Three bolts hold a pneumatic valve terminal together, and a fitter draws them with hand tools to change a valve. From the seat under its head, each passes 10.5 mm of end plate and 112 mm of valves, through holes at least 4.3 mm wide, and then enters an M4 thread 9.5 mm deep in a second aluminium plate; the head stands in a recess 9.5 mm deep and 7.7 mm wide at its floor. Air at 8 bar acts on 2,290 mm² and tries to part the stack, whose metal faces must stay closed at -5 to 50 °C in oil mist; 60,000 bolts are needed a year.

Air parts the stack with 2,290 x 0.8 = 1.8 kN. At 2.4 N m, an M4 bolt pulls about 2.4 / (0.2 x 0.004) = 3,000 N, so three hold 9 kN and the faces stay closed.

On the thread's 8.78 mm² this is 342 MPa. The bolt is therefore made of 23MnB4, hardened to class 8.8, which yields at 640 MPa, and blackened.

It is 130 mm long under the head. The plate's thread begins after 122.5 mm, so 7.5 mm engage and the end stays 2 mm short of the thread's end. The bolt clamps before it can bottom.

The head is 7 mm across and 4 mm high, with a 3 mm hexagon socket, because the recess leaves no room for a spanner round it.

Cold heading and thread rolling suit 60,000 a year. Turned from 7 mm bar, two thirds of the metal along the shank would become chips.

The part in build123d (millimetres):

```python
"""Tie bolt."""

from build123d import *

TIE_HEAD = (7, 4, 3)  # across, high, key
TIE_L = 130
M4 = (4, 0.7, 3.3)
UP, DOWN = (Align.CENTER, Align.CENTER, Align.MIN), (Align.CENTER, Align.CENTER, Align.MAX)


def make_cap_screw(d, length, head_d, head_h, key):
    with BuildPart() as screw:
        Cylinder(head_d / 2, head_h, align=UP)
        chamfer(screw.edges().group_by(Axis.Z)[-1], 0.1 * d)
        Cylinder(d / 2, length, align=DOWN)
        with BuildSketch(Plane.XY.offset(head_h)):
            RegularPolygon(key / 2, 6, major_radius=False)
        extrude(amount=-head_h / 2, mode=Mode.SUBTRACT)
    return screw.part


result = make_cap_screw(M4[0], TIE_L, *TIE_HEAD)
```
